Behind the wrist of a robot arm, a motor's plugs and leads stick out and must be covered. The wrist tilts 120° both ways about a cross axis, which is the datum. Its flat rear face lies 37 mm behind that axis and measures 60 mm high by 65 mm wide. Two M3 threads are in this face, 26.5 mm above the middle and 18 mm to each side. The leads reach 21 mm behind the face near its middle. The wrist swings inside a fork with cheeks 36 mm to each side, and a plate closes the fork 64.5 mm behind the axis, so the cap must pass that plate at every tilt. It bears no load but a touch. Indoors, painted white, 200 a year.

The swing decides the shape. The leads need 21 mm, so with a 2.5 mm wall the cap is 25 mm deep and ends 62 mm behind the axis. A square box of that depth would have corners at √(62² + 30²) = 69 mm and hit the plate. Rounding the upper and lower rear edges to 21 mm brings the farthest point down to 63 mm, which clears the plate by 1.5 mm. The sides match the wrist's 65 mm width and keep 3.5 mm from the cheeks.

I sinter it from PA12 powder and paint it. At 200 a year a mould isn't worth its price for a cap without load.

Both screws sit near the upper edge, where the threads are. Each clamps a 3 mm floor in a solid pad, and its well is open at the top, so the screw and its key have room beside the rounded back.

CAD program (build123d, mm):

```python
"""Wrist cap. z = 0 is its open rim, which lies on the wrist's rear face, 37 mm behind the tilt axis; x points up and z to the rear."""

from collections import namedtuple
from build123d import *

Thread = namedtuple("Thread", "pitch drill clear sink")
METRIC = {3: Thread(0.5, 2.5, 3.4, 6), 4: Thread(0.7, 3.3, 4.5, 8), 5: Thread(0.8, 4.2, 5.5, 9.5), 6: Thread(1, 5, 6.6, 11),
          8: Thread(1.25, 6.8, 9, 14), 10: Thread(1.5, 8.5, 12, 21), 12: Thread(1.75, 10.2, 13.5, 20), 14: Thread(2, 12, 15.5, 24)}
small_wall = 2.5
tail_half = 32.5
tail_high = 30
wrist_cap_long, wrist_cap_round, wrist_cap_pitch = 25, 21, 36
UP = (Align.CENTER, Align.CENTER, Align.MIN)


def at_z(z):
    return Plane.XY.offset(z)


wrist_cap_screws = [(side * wrist_cap_pitch / 2, tail_high - 3.5) for side in (-1, 1)]

def shell(wall):
    with BuildPart() as body:
        Box(2 * (tail_high - wall), 2 * (tail_half - wall), wrist_cap_long - wall, align=UP)
        fillet(body.edges().filter_by(Axis.Y).group_by(Axis.Z)[-1], wrist_cap_round - wall)
        fillet([edge for edge in body.edges() if abs(edge.center().Y) > 1 and edge.center().Z > 1], 3.5 - wall)
    return body.part

spots = [(z, y) for y, z in wrist_cap_screws]
with BuildPart() as hollow:
    add(shell(small_wall))
    with Locations(*spots):
        Cylinder(5, wrist_cap_long, align=UP, mode=Mode.SUBTRACT)
with BuildPart() as cap:
    add(shell(0))
    add(hollow.part, mode=Mode.SUBTRACT)
    with Locations(*spots):
        Hole(METRIC[3].clear / 2)
    with BuildSketch(at_z(3)):
        with Locations(*((x + 3, y) for x, y in spots)):
            SlotCenterToCenter(6, 6.4)
    extrude(amount=wrist_cap_long, mode=Mode.SUBTRACT)

result = cap.part
```
